Two air sensors behind a robot's vented rear panel need outside air, while the hull around them must stay sealed from rain and dust; 25 sets a year. Taking the panel's inner face as zero depth and the middle between its two M3 screws, at (0, ±27), as origin, the dust sensor is 41 mm square and 12 deep, centred at x −8, with a 9 x 5 mm socket behind it at x 2. The gas sensor is a 12 x 40 mm board, 1.6 thick, centred at x 21.5, with screws at y ±16.5, a socket of the same size behind its middle, and a foam filter, 15 x 42 x 6 mm, between it and the panel. A gasket, 1.5 mm thick when squeezed, lies on the panel, and 3 mm in front of the dust sensor is kept for a foam seal. The M3 screws are 8 mm long, pass the 2 mm panel and hold in inserts 5 mm long, made for 4 mm holes; the gas sensor has 2.2 x 6.5 mm tapping screws.

A box with two rooms keeps the sensors' air apart from the hull's; at the panel, the dust sensor's foam seal parts the two rooms. Sintered PA12 gives both rooms, posts and screw ears in one piece without a mould.

Depth follows from the dust sensor: 3 mm of seal, 12 of sensor and a 2 mm floor make 17. Its room is 41.6 mm square. The gas room is 13 mm wide and opens to 15 in its front 6 mm, so the filter rests on a step. Two posts hold the board 4 mm above the floor, clear of the filter; their feet stand 1 mm out behind the floor, 18 mm from the panel, and keep the screw holes closed. The wall between the rooms is 1.2 mm at its thinnest.

Slots of 9.6 x 5.6 mm let the sockets through the floor, where silicone seals them. The rim stops 1.5 mm short of the panel for the gasket, while two 6.5 mm bosses reach the panel and take the screws' force.

The insert holes end 7 mm from the panel: the screws reach 6 mm, and 1 mm stays closed behind. Holes right through the ears, whose backs lie 8 mm from the panel, would leave only thread locker to keep rain from creeping along the screws into the hull.

The gas room has no drain of its own, for one through its walls would open into the hull. With y upward, the panel's lowest vent ends at y −16.5 and the room at y −21, so rain can stand 4.5 mm deep and wet the lowest 3.5 mm of the board. The panel's designer is asked for a 3 mm drain hole at (21.5, −19.5), which reaches down to the room's bottom, 1 mm below the board.

CAD program (OpenSCAD, mm):

```openscad
// Air duct. A box behind the vents that keeps outside air apart from the hull's, with a room for each sensor; their sockets stand through its floor in silicone.

$fn = 96;
eps = 0.01;

SIDES = [1, -1];
TAPPING_PILOT = 1.8;
HULL_HALF = 136;
LID_T = 1.5;
LID_HALF = 139;
GASKET_FITTED = LID_HALF - LID_T - HULL_HALF;
BOSS_STOP = 6.5;
SMALL_BOARD_HOLES = [for (s = SIDES) [0, s * 16.5]];
DUCT_SIZE = [62, 46];
DUCT_DEPTH = 17;
DUCT_T = 2;
DUCT_SCREWS = [for (s = SIDES) [0, s * 27]];
FILTER_T = 6;
DUST = [41, 12];
DUST_AT = [-8, 0];
DUST_SOCKET = [10, 0];
GAS_AT = [21.5, 0];
GAS_POST = 4;
GAS_ROOM = 15;
MODULE_SOCKET = [9, 5];

w = DUCT_SIZE[0];
h = DUCT_SIZE[1];
floor_z = DUCT_T - DUCT_DEPTH;
dust_room = DUST[0] + 0.6;
posts = [for (p = SMALL_BOARD_HOLES) GAS_AT + p];

// Upright cylinders from z0 to z1 at each [x, y].
module rod(d, z0, z1, at = [[0, 0]]) {
    for (p = at)
        translate([p[0], p[1], z0])
            cylinder(d = d, h = z1 - z0);
}

// Upright blocks from z0 to z1 at each [x, y], with corner radius r.
module slab(w, h, z0, z1, at = [[0, 0]], r = 0) {
    for (p = at)
        translate([p[0], p[1], z0])
            linear_extrude(height = z1 - z0)
                if (r > 0)
                    offset(r = r) square([w - 2 * r, h - 2 * r], center = true);
                else
                    square([w, h], center = true);
}

module shell() {
    difference() {
        union() {
            slab(w + 2, h, -DUCT_DEPTH, -GASKET_FITTED, r = 3);
            slab(9, 2 * DUCT_SCREWS[0][1] + 8, -8, -GASKET_FITTED, r = 3);
            rod(BOSS_STOP, -8, 0, DUCT_SCREWS);
        }
        slab(dust_room, dust_room, floor_z, eps, [DUST_AT], r = 1);
        slab(GAS_ROOM - 2, h - 2 * DUCT_T, floor_z, eps, [GAS_AT], r = 1);
        slab(GAS_ROOM, h - 2 * DUCT_T, -FILTER_T, eps, [GAS_AT], r = 1);
    }
}

difference() {
    union() {
        shell();
        rod(5.5, -DUCT_DEPTH - 1, floor_z + GAS_POST, posts);
    }
    rod(TAPPING_PILOT, floor_z - 1.6, floor_z + GAS_POST + eps, posts);
    rod(4, -7, eps, DUCT_SCREWS);  // closed behind, so that no rain creeps along the screws into the hull
    slab(MODULE_SOCKET[0] + 0.6, MODULE_SOCKET[1] + 0.6, -DUCT_DEPTH - eps, floor_z + eps,
         [GAS_AT, DUST_AT + DUST_SOCKET]);
}
```
